- Moving tube of an electric ram; it pushes a patient lift's boom.
- Slides 204 mm through a rubber ring made for Ø41.
- Lower end: a ball nut with a Ø39 shoulder and a spigot Ø36.95 × 15 mm. A loose acetal guide ring, Ø46.5 outside, sits round this shoulder, and the tube's end keeps it there. Beyond the spigot the nut's body is Ø33 and reaches 38 mm into the tube.
- Upper end: a plug with a Ø41 shoulder and the same spigot. The two shoulders are 312 mm apart.
- At each end two Ø4 spring pins, opposite each other and 8 mm from the shoulder, stop rotation.
- A Ø16 screw runs up inside.
- Push: 4,450 N rated, 5,400 N peak, with up to 756 mm between the ram's end pins. Torque about 5 N m.
- Indoors, wiped; keep it light.
- 100 a year.

Strength is easy here, so weight and a good sliding surface decide. Drawn 6061-T6 tube is light, comes round and smooth, and anodising gives it a hard skin for the rubber ring.

With Ø41 outside, a 2.5 mm wall leaves a Ø36 bore, clear of the nut's Ø33 body. Each end is bored to Ø37 for 16 mm, which centres the spigot and lets the shoulder seat before the spigot bottoms. The wall there is 2 mm, and beside the pin holes the peak push gives 5,400 / 228 mm² = 24 MPa. Even if the whole 756 mm were this tube, it would buckle only at about 67 kN.

The thrust goes through the end faces. The nut's seat is the narrower, from the bore's chamfer at Ø37.6 to the shoulder's Ø39: the peak push gives 5,400 / 84 mm² = 64 MPa there, and the tube yields at about 240 MPa. So the pins carry only torque: 5 N m across Ø37 is about 135 N each. Their holes are Ø4.2, drilled straight across, 8 mm from each end. The tube is sawn, faced square to 312 mm, bored and drilled.

CAD program (build123d, mm):

```python
"""Output tube."""

from build123d import *

PIVOT_X = 570
PIVOT_Z = 911
BOOM_ANGLE = 5
BOOM_RANGE = (-30, 40)
PUSH_PIN = (-177, -25)  # the actuator's pin, from the boom's pivot
FOOT_Z = 250
RAM_D, RAM_WALL, RAM_TOP, PLUG_FLANGE = 41, 2.5, 608, 3
RAM_SEAT_D = 37
RAM_SPIGOT = 15
RAM_LOCK_Z = 8
RAM_PIN_D = 4
NUT_FLANGE = 12
BALL_PIN_D = 3
LOWER_PIN_Z = 180


def push_pin(angle):
    """Where the actuator meets the boom when the boom stands at this angle."""
    return Vector(PIVOT_X, 0, PIVOT_Z) + Vector(PUSH_PIN[0], 0, PUSH_PIN[1]).rotate(Axis.Y, angle)


PUSH = push_pin(BOOM_ANGLE)
FOOT = Vector(PUSH.X, 0, FOOT_Z)
PIN_SPACING = PUSH.Z - FOOT_Z
STROKE = [(push_pin(angle) - FOOT).length - PIN_SPACING for angle in BOOM_RANGE]
NUT_Z = LOWER_PIN_Z + BALL_PIN_D / 2 - STROKE[0]
RAM_LENGTH = round(RAM_TOP - NUT_Z - NUT_FLANGE - PLUG_FLANGE)


def outline(points, plane=Plane.XY):
    with BuildSketch(plane) as sketch:
        with BuildLine():
            Polyline(*points, close=True)
        make_face()
    return sketch.sketch


def half_section(outside, inside=None):
    """Half of a turned piece about z, from rows of diameter and z that run the same way outside and inside."""
    inside = inside or [(0, outside[0][1]), (0, outside[-1][1])]
    return outline([(d / 2, z) for d, z in [*outside, *reversed(inside)]], Plane.XZ)


def cross_hole(at, way, d, length=200):
    """Cuts a round hole, centred on a point, in the piece that is being built."""
    with Locations(Plane(at, z_dir=way)):
        Cylinder(d / 2, length, mode=Mode.SUBTRACT)


RAM_SEAT_DEPTH = RAM_SPIGOT + 1
RAM_LOCKS = (RAM_LOCK_Z, RAM_LENGTH - RAM_LOCK_Z)
RAM_INSIDE = [(RAM_SEAT_D + 0.6, 0), (RAM_SEAT_D, 0.3), (RAM_SEAT_D, RAM_SEAT_DEPTH), (RAM_D - 2 * RAM_WALL, RAM_SEAT_DEPTH + 0.5)]

with BuildPart() as part:
    revolve(half_section([(RAM_D, 0), (RAM_D, RAM_LENGTH)], [*RAM_INSIDE, *[(d, RAM_LENGTH - z) for d, z in reversed(RAM_INSIDE)]]), Axis.Z)
    for z in RAM_LOCKS:
        cross_hole((0, 0, z), (0, 1, 0), RAM_PIN_D + 0.2)

result = part.part
```
